Four small lamps on a fuse monitor's circuit board have to be seen at the front of its housing, so each needs a part that carries its light there: 120,000 a year, in air of -25 to 55 °C. Measured forward from the board, the lamp stays within the first 1.4 mm, a sleeve of the housing begins at 14.4 mm, and the front face lies at 24.7 mm, all on one straight axis; the sleeve is 5.4 mm across outside, with a bore that narrows from 3.4 to 3.2 mm toward the front. The lamps are 8 mm apart, and the part is laid in from behind before the board closes the housing.

Lamp and opening share an axis, so a straight clear rod is enough. Polycarbonate is moulded in a polished tool, because smooth sides reflect the light along the rod.

The rod is 23.4 mm long. It begins 1.4 mm from the board, just over the lamp, and ends level with the housing's face. Its front part is 3 mm thick and slides into the sleeve's narrowing bore. The rear part is 3.2 mm.

A collar 4.8 mm across and 1.5 mm thick rests on the sleeve's end, since it can't pass the 3.4 mm bore. The rod can't be pushed out to the front, and the lamp behind stops it from falling back. It therefore needs no glue or snap. The collar also leaves 3.2 mm to the next one at the 8 mm pitch. A 0.3 mm chamfer at the tip helps it into the bore.

The model, in CadQuery:

```python
"""Light pipe. Shut in between its seat in the housing and its lamp.

Z runs forward from the sleeve's end, which lies 14.4 mm in front of the board.
PIPE_TIP, PIPE_SEAT and BOARD_Y (the board's rear face) are places along the whole product's depth, counted rearward.
"""

import cadquery as cq

LAMP_D = 3.2
PIPE_TIP = -80.4
PIPE_SEAT = -70
PIPE_COLLAR = 4.8
BOARD_Y = -54
BOARD_THICK = 1.6

pipe = (
    cq.Workplane("XY")
    .circle(LAMP_D / 2 - 0.1)
    .extrude(PIPE_SEAT - PIPE_TIP)
    .faces(">Z")
    .edges()
    .chamfer(0.3)
)
collar = cq.Workplane("XY").circle(PIPE_COLLAR / 2).extrude(-1.5)
stem = (
    cq.Workplane("XY")
    .circle(LAMP_D / 2)
    .extrude(-(BOARD_Y - BOARD_THICK - PIPE_SEAT - 1.4))  # ends just over its lamp
)

result = pipe.union(collar).union(stem)
```
